A ladder-shaped frame backs the wall of a freezer liner during winding. Its two uprights are square tubes, 44.45 mm wide and 926 mm tall, with 181.1 mm between their inner faces. Design the rung that joins them.

Three are needed per frame, all alike:
- at the very bottom, about 364 mm above the base, and at the top;
- the bottom one alone joins the frame to its slide, a steel plate 110 mm wide that lies centrally under it. The uprights stand clear of that plate;
- up to 300 N may push on the top of the frame, square to it;
- rungs must not stand out beyond the uprights' faces.

The yearly need is 60.

The bottom rung decides the section, because the whole frame hangs on it. A push of 300 N at 0.93 m makes 279 N m. This reaches the slide plate as twist, half from each side. A flat bar or an open channel is poor at that, while a closed tube is good.

I take S235 square tube of 44.45 mm with 2 mm wall. The shear stress is 139,500 / (2 x 42.45² x 2) = 19 MPa. The section is as wide as the uprights, so all faces lie flush and nothing touches the liner first.

Each rung is sawn square at 181.1 mm and welded between the uprights. The upper two carry far less, but one length for all three places keeps sawing and welding simple.

The model, in FreeCAD:

```python
"""Filler rung."""

import FreeCAD as App
import Part
from FreeCAD import Vector


class Section:
    def __init__(self, w, h, wall):
        self.w = w
        self.h = h
        self.wall = wall


SLIM = Section(44.45, 44.45, 2)
FILLER_W = 270


def corner_radius(section):
    return 1.5 * section.wall


def rounded_bar(w, h, length, radius):
    """Solid bar along z from 0, with its long edges rounded."""
    bar = Part.makeBox(w, h, length, Vector(-w / 2, -h / 2, 0))
    return bar.makeFillet(radius, [e for e in bar.Edges if e.BoundBox.ZLength > length / 2])


def tube(section, length):
    """Hollow section along z from 0."""
    outer = rounded_bar(section.w, section.h, length, corner_radius(section))
    inner = rounded_bar(section.w - 2 * section.wall, section.h - 2 * section.wall, length, corner_radius(section) - section.wall)
    return outer.cut(inner)


result = tube(SLIM, FILLER_W - 2 * SLIM.w)
Part.show(result)
```
